Please draw the fixed axle for a belt idler, 120 a year, indoor use.

The pulley has its own bearings on a steel sleeve, 8 mm bore and 22 long, which slides onto your axle. The aluminium housing is 44 wide, with reamed 8 mm holes right through and a 22.4 wide gap in the middle for the pulley. Measured from the front face, a counterbore 13 across and 3 deep surrounds the front hole. Nothing may stand out of that face; at the rear there is room for 10 mm.

The belt loads the pulley with up to 370 N, square to the axle. The axle must come out from the front for a belt change, without harming the housing.

Strength is easy here. With all 370 N taken at mid-gap, bending is 370 x 22.4 / 4 = 2,070 N mm, or 41 MPa on an 8 mm axle. Free-cutting steel is enough, turned from bar in one piece and blackened.

The shank is 7.98, so it slides through both holes and the sleeve. A head of 12 x 2 seats in the counterbore and ends 1 mm below the front face. At the rear, a groove 7 in diameter and 1.0 wide takes an E-clip. It begins 41.15 from the head's seat, 0.15 outside the housing, so the clip goes on without force. The tip runs 3.5 past the start of the groove to back the clip, and is chamfered 0.5 to find the holes. Pull off the clip and the axle slides out forward.

CAD program (FreeCAD, mm):

```python
"""Idler axle. z = 0 is the head's seat, 3 behind the housing's front face; z points to the rear."""

import FreeCAD as App
import Part
from FreeCAD import Vector

IDLER_W = 44
SHAFT_D = 8
SHAFT_PLAY = 0.02
AXLE_HEAD_D, AXLE_HEAD_T, AXLE_SINK, AXLE_TIP = 12, 2, 3, 3.5
CLIP_D, CLIP_T = 7, 0.9


def spun(profile):
    """Revolves (radius, z) points about z."""
    points = [Vector(radius, 0, z) for radius, z in profile]
    face = Part.Face(Part.makePolygon(points + points[:1]))
    return face.revolve(Vector(0, 0, 0), Vector(0, 0, 1), 360)


AXLE_PLAY = 0.15
AXLE_L = IDLER_W - AXLE_SINK + AXLE_PLAY
AXLE_D = SHAFT_D - SHAFT_PLAY
AXLE_GROOVE = (AXLE_L, AXLE_L + CLIP_T + 0.1)

r, (g0, g1), tip = AXLE_D / 2, AXLE_GROOVE, AXLE_L + AXLE_TIP
result = spun([(0, -AXLE_HEAD_T), (AXLE_HEAD_D / 2 - 0.4, -AXLE_HEAD_T), (AXLE_HEAD_D / 2, 0.4 - AXLE_HEAD_T), (AXLE_HEAD_D / 2, 0), (r, 0),
               (r, g0), (CLIP_D / 2, g0), (CLIP_D / 2, g1), (r, g1), (r, tip - 0.5), (r - 0.5, tip), (0, tip)])

Part.show(result)
```
